Landing skids on a spraying drone end in level tubes under the hub. Four of these parts join them to the hub's floor plate. The origin is on the tube's axis, at the middle of the part.

- The skid's tube is 16 mm across with a 2 mm wall. It has a level 4.2 mm cross hole at the origin.
- The plate's underside is 16 mm above the axis. Four M4 screws come down through it and reach 5 mm below. They stand 15.5 mm to each side and 6.5 mm fore and aft.
- In a hard landing the skid's foot is pushed up by 131 N. It stands 144 mm to the side and 178 mm along the tube.
- The tube must not turn or rattle, yet the skid has to come out for repair.
- Washed daily, and wetted by fertiliser spray.
- 4,000 a year.

All that this part does can be drawn in one section across the tube: a flange above, a bore, and two ears below. So it is extruded in 6061, sawn to 34 mm, drilled, slit and anodised.

The bore is 16.2 mm, so the tube slides in. A 3 mm slit between the ears lets one M4 screw, 13 mm below the axis, draw the socket shut and stop any rattle.

The landing twists the tube with 131 N × 0.144 m = 19 N m. I don't leave that to friction. A 4.2 mm hole runs across the socket in line with the tube's own, for a bolt that sees about 19 / 0.016 = 1.2 kN at each wall.

The flange is 39 mm wide and 6 mm thick, which gives the plate's screws their full 5 mm of thread. The body under it is only 23 mm wide, so the tapped holes run out in the open beside it.

The model, in build123d:

```python
"""Leg socket. z runs along the tube, y up."""

from build123d import *

ARM_Z = 432
SIDES = (1, -1)
M4 = 4
M4_CLEAR = 4.5
CLAMP_H = 20
BOTTOM_T = 3
FLOOR_Z = ARM_Z - CLAMP_H
UNDER_Z = FLOOR_Z - BOTTOM_T
LEG_TOP_Z = 393
LEG_SOCKET_L = 34
LEG_SOCKET_W = 23
LEG_SOCKET_BORE = 16.2
LEG_SLIT, LEG_EARS_W, PINCH_AT, LEG_EAR_END = 3, 14, 13, 17  # a screw across the slit draws the socket shut on the tube
LEG_FLANGE_W, LEG_FLANGE_T = 39, 6
LEG_SCREWS = [(15.5 * a, 6.5 * b) for a in SIDES for b in SIDES]
UP = (Align.CENTER, Align.CENTER, Align.MIN)
DOWN = (Align.CENTER, Align.CENTER, Align.MAX)
LEG_SOCKET_TOP = UNDER_Z - LEG_TOP_Z


def leg_socket_section():
    with BuildSketch() as section:
        Circle(LEG_SOCKET_W / 2)
        Rectangle(LEG_SOCKET_W, LEG_SOCKET_TOP, align=(Align.CENTER, Align.MIN))
        Rectangle(LEG_EARS_W, LEG_EAR_END, align=(Align.CENTER, Align.MAX))
        with Locations((0, LEG_SOCKET_TOP)):
            Rectangle(LEG_FLANGE_W, LEG_FLANGE_T, align=(Align.CENTER, Align.MAX))
        fillet(section.vertices().filter_by(lambda v: v.Y > LEG_SOCKET_TOP - LEG_FLANGE_T - 0.1 or v.Y < 0.1 - LEG_EAR_END), 1)
        Circle(LEG_SOCKET_BORE / 2, mode=Mode.SUBTRACT)
    return section.sketch


with BuildPart() as socket:
    extrude(leg_socket_section(), LEG_SOCKET_L / 2, both=True)
    Cylinder(M4 / 2 + 0.1, LEG_SOCKET_W, rotation=(0, 90, 0), mode=Mode.SUBTRACT)
    Box(LEG_SLIT, LEG_EAR_END, LEG_SOCKET_L, align=(Align.CENTER, Align.MAX, Align.CENTER), mode=Mode.SUBTRACT)
    with Locations(Location((0, -PINCH_AT, 0), (0, 90, 0))):
        Cylinder(M4_CLEAR / 2, LEG_EARS_W / 2, align=UP, mode=Mode.SUBTRACT)
        Cylinder(M4 / 2, LEG_EARS_W / 2, align=DOWN, mode=Mode.SUBTRACT)
    with Locations(*[Location((x, LEG_SOCKET_TOP, z), (90, 0, 0)) for x, z in LEG_SCREWS]):
        Cylinder(M4 / 2, LEG_FLANGE_T + 1, align=UP, mode=Mode.SUBTRACT)

result = socket.part
```
